The negative end of a toy's three-cell battery bay needs a terminal. It links one AA cell's spring to a fuse on the far side of the bay's floor. Measure from the floor's inner face, on the line under the cell's axis.

- The cell's axis is 7.15 mm above the floor.
- The bay's end wall has a slot 10.0 mm wide and 0.4 mm thick, open at the top. The wall backs the terminal. On the cell's side two ribs cover the slot's edges and leave 8 mm open between them.
- Under the slot, an opening 3.4 mm wide passes through the 1.6 mm floor.
- The coil spring has 0.45 mm wire and is 4.1 mm across inside. It pushes with about 6 N and must stay on the terminal while cells are changed.
- The fuse's leg is 0.5 mm thick and is soldered on behind the floor.
- Current: 0.45 A running, 1.5 A for a moment in a stall.
- The door leaves about 13 mm above the floor.
- 200,000 a year, pushed in by hand without screws.

The wall takes the spring's 6 N and the coil does the flexing, so the plate needs no spring temper. Mild steel strip, 0.3 mm thick, is enough; it is stamped and nickel plated, for a clean contact and for solder.

The plate is 9.7 mm wide and stands 12.5 mm above the floor. A barb on each edge brings it to 10.5 mm across, so each bites 0.25 mm into the end of the 10.0 mm slot and holds the plate down.

At the cell's axis an eyelet is drawn up 0.75 mm. Its 4.15 mm outside is slightly tight in the spring's 4.1 mm coil, and its rim is crimped over the wire.

A tail 3 mm wide runs 5.5 mm down through the floor. Its 1.5 mm hole lies 2.3 mm beyond the floor's far face, and the fuse's leg lies across it and is soldered there, clear of the plastic. The same hole pilots the strip in the die.

CAD program (CadQuery, mm):

```python
"""Minus contact."""

import cadquery as cq

CELL_D = 14.3
CONTACT_T, CONTACT_W, CONTACT_H, TAIL_W, TAIL_L = 0.3, 10.0, 12.5, 3.0, 5.5
TAIL_HOLE, TAIL_HOLE_D, BARB = (1.6 - TAIL_L, 0), 1.5, 0.25
EYELET_D, EYELET_H = 4.15, 0.75  # an eyelet holds each spring by its end coil


def contact_outline():
    """A contact in the flat: x runs out of the bay. Its barbs bite into the slot's ends. One cell's contact has a tail for the fuse's leg."""
    edge = CONTACT_W / 2 - 0.15
    half = [(-TAIL_L, TAIL_W / 2 - 0.5), (-TAIL_L + 0.5, TAIL_W / 2), (0, TAIL_W / 2), (0, edge - 0.45), (0.5, edge), (2.6, edge), (3.5, edge + 0.15 + BARB), (3.7, edge)]
    half += [(CONTACT_H - 0.6, edge), (CONTACT_H, edge - 0.6)]
    return [*((x, -y) for x, y in half), *reversed(half)]


contact = (
    cq.Workplane("XY")
    .polyline(contact_outline())
    .close()
    .moveTo(*TAIL_HOLE)
    .circle(TAIL_HOLE_D / 2)
    .extrude(CONTACT_T)
    .moveTo(CELL_D / 2, 0)
    .circle(EYELET_D / 2)
    .extrude(CONTACT_T + EYELET_H)
    .moveTo(CELL_D / 2, 0)
    .circle((EYELET_D - CONTACT_T) / 2)
    .cutBlind(CONTACT_T + EYELET_H)
)

result = contact
```
